Design the piece that touches the work in a 20 ton press. It hangs under a sliding beam made of tube and pushes down with up to 196 kN when the overload valve opens.

Heights are from the beam's underside. The lower wall has a 34 mm round hole. The force arrives at the underside of the upper wall, 28 mm up. On either side, 143 mm away, threaded eye bolts can hang as much as 40 mm below the beam, and wide work mustn't hit them. With the bed in its highest place, its plates lie 161 mm below the beam. Your piece stays in the beam for good. Users push on bearings, sleeves and bare shafts with it, often a little dirty. We make 2,000 presses a year, with one nose each.

A solid round bar is enough: it stands in plain compression and is too short to buckle. I choose 33 mm bright bar in S355, which enters the 34 mm hole with 0.5 mm to spare all round and welds well to the beam.

The length is 83 mm. Of this, 28 mm goes up through the tube to bear on its upper wall, so the weld only holds the nose in place and doesn't carry the load. The other 55 mm stands out below, 15 mm further than the eye bolts can reach.

Both ends are faced square on a lathe and chamfered by 1 mm. That leaves a 31 mm flat of 755 mm2, so 196 kN gives 260 MPa, under the 345 that S355 has at this thickness. The chamfer also guides the bar into the hole and takes off the sharp edge that would mark a bearing. The 260 MPa holds only where the work covers the flat. A hardened 15 mm shaft bears on 177 mm2, where 196 kN gives 1,109 MPa, over three times the yield, and dents the face for good. The press's manual must therefore ask for a flat pad of hardened steel, at least 10 mm thick, between the nose and any shaft thinner than the flat. The nose is powder coated with the beam; the coat on the working face will wear off.

The model, in CadQuery:

```python
"""Nose, upright, with its working face on z = 0 and the beam's underside at z = 55."""

import cadquery as cq

BEAM_H = 30
BEAM_T = 2
NOSE_D = 33
NOSE_OUT = 55
NOSE_L = NOSE_OUT + BEAM_H - BEAM_T
BREAK = 0.5

result = (
    cq.Workplane("XY")
    .circle(NOSE_D / 2)
    .extrude(NOSE_L)
    .faces("<Z or >Z")
    .edges()
    .chamfer(2 * BREAK)
)
```
